- Holds the upper deck of a robot base over its floor plate; the two faces are 105 mm apart and must stay parallel.
- Six per robot, 1,200 a year, at x = ±76 and y = −206, 0 and 206 from the robot's axis.
- Both plates have 6.6 mm holes for M6 screws. The screws reach 10 mm into the post from below, and 11 to 15 mm from above.
- Worst load: 250 N along the post, either way, when someone pushes the robot to the point of tipping; 35 N sideways in a hard stop.
- A wheel turns 17 mm from the axis of the four outer posts.
- Dry, indoors.

Length is what matters here: six posts set the deck level, so both ends are faced square to 105 mm. I turn them from drawn 20 mm aluminium 6061 bar, which needs no work on its outside.

The axial load is nothing to this section: 250 N on some 290 mm² is under 1 MPa. The diameter serves the ends. A sideways 35 N at half the length bends each joint with 1.8 N m, and a face of 9.5 mm radius turns that into about 190 N of extra screw pull, which a tightened M6 doesn't notice. The same 20 mm leaves 7 mm to the passing wheel.

Each end has an M6 thread 18 mm deep, so the longest screw, at 15 mm, clamps before it bottoms. Both ends are alike and the post can't be fitted upside down. A 0.5 mm chamfer takes off the burr that would hold a face away from its plate.

CAD program (CadQuery, mm):

```python
"""Post, about its own axis, up from the floor plate's upper face at z = 0."""

import cadquery as cq

PITCH = {3: 0.5, 4: 0.7, 5: 0.8, 6: 1.0, 8: 1.25}
TAP_DRILL = {3: 2.5, 4: 3.3, 5: 4.2, 6: 5.0, 8: 6.8}
LEAD_IN = 0.5
CHASSIS_Z = 35
CHASSIS_T = 10
CHASSIS_TOP = CHASSIS_Z + CHASSIS_T
DECK_Z = 150
POST_D = 20


def tapped(body, face, size, depth):
    """A blind tapped hole into the middle of the face, drilled four pitches deeper."""
    body = body.faces(face).workplane(origin=(0, 0, 0)).hole(TAP_DRILL[size], depth + 4 * PITCH[size])
    return body.faces(face).workplane(origin=(0, 0, 0)).hole(size, depth)


length = DECK_Z - CHASSIS_TOP
post = cq.Workplane("XY").circle(POST_D / 2).extrude(length).edges("%CIRCLE").chamfer(LEAD_IN)
for end in ("<Z", ">Z"):
    post = tapped(post, end, 6, 18)

result = post
```
